Customers bolt grippers, pushers and light press tools to the moving front plate of an electric cylinder. We build 600 a year and need this plate. All positions are from its centre.
- Tools: four M6 threads on 104 x 48 mm, M5 threads on 24 x 48 and 48 x 48 mm, and a 6 mm pin hole in the centre. The tool face must be free of anything that stands proud.
- Guide rods: two, 20 mm in diameter, at 53 mm to either side, with M8 threads 20 mm deep in their ends. They must be able to line up with their bushes before they are tightened.
- Drive joint: a round steel case on the rear face, 15 mm thick, with two M5 threads 44 mm apart.
- Thrust: 2,150 N at peak, push and pull, through the joint.
- The plate hangs on a long overhang, so its weight adds to the sag.
- Outline: within the fixed flange behind it, 174 x 70 mm.

Weight at the end of the guide rods counts, so the plate is 6061: about 0.4 kg, where steel would weigh 1.1 kg. It is milled from plate stock, which suits 600 a year and a part that is mostly holes, then anodised.

The outline is 130 x 64 mm, enough for the guide rods and the M6 pattern.

The guide screws set the thickness. Their heads are sunk 8.5 mm, the rods enter 2 mm from behind, and 7.5 mm stays clamped between: 18 mm in all. An M8x25 screw then reaches 17.5 mm into the rod. The joint's M5 heads are sunk 5.5 mm, so the tool face stays clear.

The rod recesses are 20.2 mm wide. A close fit would force the rods to the plate's spacing and make them bind in their bushes; with 0.2 mm of room they settle first and are clamped afterwards.

If a tool is held only by the corner M6 threads, peak thrust bends the plate across its middle. Taken as a single load there, it gives 1,075 x 52 / (58 x 18² / 6) = 18 MPa.

CAD program (build123d, mm):

```python
"""Tool plate."""

from build123d import *

EDGE = 0.5
PITCH = {3: 0.5, 4: 0.7, 5: 0.8, 6: 1, 8: 1.25}
CORE = {3: 2.5, 4: 3.3, 5: 4.2, 6: 5, 8: 6.8}
CLEAR = {3: 3.4, 4: 4.5, 5: 5.5, 8: 9}
CBORE = {4: (8, 4.5), 5: (9.5, 5.5), 8: (14, 8.5)}  # diameter, depth
PLATE_W = 130
PLATE_H = 64
PLATE_T = 18
PLATE_R = 1
PLATE_M6, PLATE_M5, PLATE_PIN = (104, 48), [(24, 48), (48, 48)], 6
GUIDE_D = 20
GUIDE_SPAN = 106
GUIDE_RECESS = 2
PLATE_M5_DEPTH = 10
GUIDE_RECESS_D = GUIDE_D + 0.2  # lets the rods line up with their bushes before they are tightened
CASE_SPAN = 44


def grid(w, h):
    return [(-w / 2, -h / 2), (w / 2, -h / 2), (w / 2, h / 2), (-w / 2, h / 2)]


def pair(span):
    return [(-span / 2, 0), (span / 2, 0)]


GUIDES = pair(GUIDE_SPAN)
TOOL_HOLES = [p for size in PLATE_M5 for p in grid(*size)]


def front(z):
    return Plane((0, 0, z), (1, 0, 0), (0, 0, -1))


def rear(z):
    return Plane.XY.offset(z)


def tapped(m, depth):
    """A blind thread, drilled three pitches deeper."""
    Hole(m / 2, depth)
    Hole(CORE[m] / 2, depth + 3 * PITCH[m])


def slab(w, h, r, length):
    with BuildPart() as p:
        with BuildSketch():
            RectangleRounded(w, h, r)
        extrude(amount=length)
        chamfer(p.edges().filter_by(Plane.XY), EDGE)
    return p.part


with BuildPart() as p:
    add(slab(PLATE_W, PLATE_H, PLATE_R, PLATE_T))
    with Locations(front(0)):
        Hole(PLATE_PIN / 2)
        for m, places in ((8, GUIDES), (5, pair(CASE_SPAN))):
            with Locations(places):
                CounterBoreHole(CLEAR[m] / 2, CBORE[m][0] / 2, CBORE[m][1])
        with Locations(grid(*PLATE_M6)):
            Hole(6 / 2)
        with Locations(TOOL_HOLES):
            tapped(5, PLATE_M5_DEPTH)
    with Locations(rear(PLATE_T)), Locations(GUIDES):
        Hole(GUIDE_RECESS_D / 2, GUIDE_RECESS)

result = p.part
```
